- Joins the end of a robot's forearm to the wrist, whose bearing housing bolts to its front.
- Datum: the wrist's roll axis; "up" is toward the forearm's single chord.
- Behind it end three 25 mm square tubes of S235 steel, to be joined to it for good: one centred 34 mm up, two centred 22 mm down and 37 mm to either side.
- The housing is 90 mm in diameter, with three M6 threads on a 36 mm radius, at 60, 180 and 300 degrees from up.
- The roll shaft's end, with a 28 mm washer, pokes through and turns.
- The roll bearing's outer ring, 47 mm across, lies flush with the housing's end; the flange keeps it in.
- Load from hand and payload: 31 N m of bending and 8.5 N m of twist.
- One a year.

Welding to S235 tubes and carrying a bolted joint both point to steel plate. I choose a flat disc of 5 mm S355, cut by laser, 172 mm across. The tubes' farthest corner lies 60 mm from the axis, so there is room for a weld all round each tube.

Three 6.6 mm holes match the housing. They fall between the tubes' feet, so the screws can go in from behind. The bending pulls on one screw with about 31 N m / (1.5 x 0.036 m) = 570 N, which is little for an M6.

The 34 mm bore clears the turning washer by 3 mm all round, and is small enough to cover the bearing's 47 mm outer ring. The disc is tumbled to break its edges, then welded and powder coated with the forearm.

CAD program (CadQuery, mm):

```python
"""Wrist flange. The origin lies on the roll axis, in the face that the tubes are welded to; x points up, toward the chord, and z to the wrist."""

import math
import cadquery as cq


def sin(degrees):
    return math.sin(math.radians(degrees))


def cos(degrees):
    return math.cos(math.radians(degrees))


def polar(radius, degrees, centre=(0, 0)):
    return centre[0] + radius * cos(degrees), centre[1] + radius * sin(degrees)


PLATE = 5
CLEAR = {3: 3.4, 4: 4.5, 5: 5.5, 6: 6.6, 8: 9, 10: 11}  # ISO 273 medium
FLANGE_D = 172
FLANGE_BORE = 34
WRIST_HOLES = [polar(36, 60 + 120 * k) for k in range(3)]


result = (
    cq.Workplane("XY")
    .circle(FLANGE_D / 2)
    .circle(FLANGE_BORE / 2)
    .pushPoints(WRIST_HOLES)
    .circle(CLEAR[6] / 2)
    .extrude(PLATE)
)
```
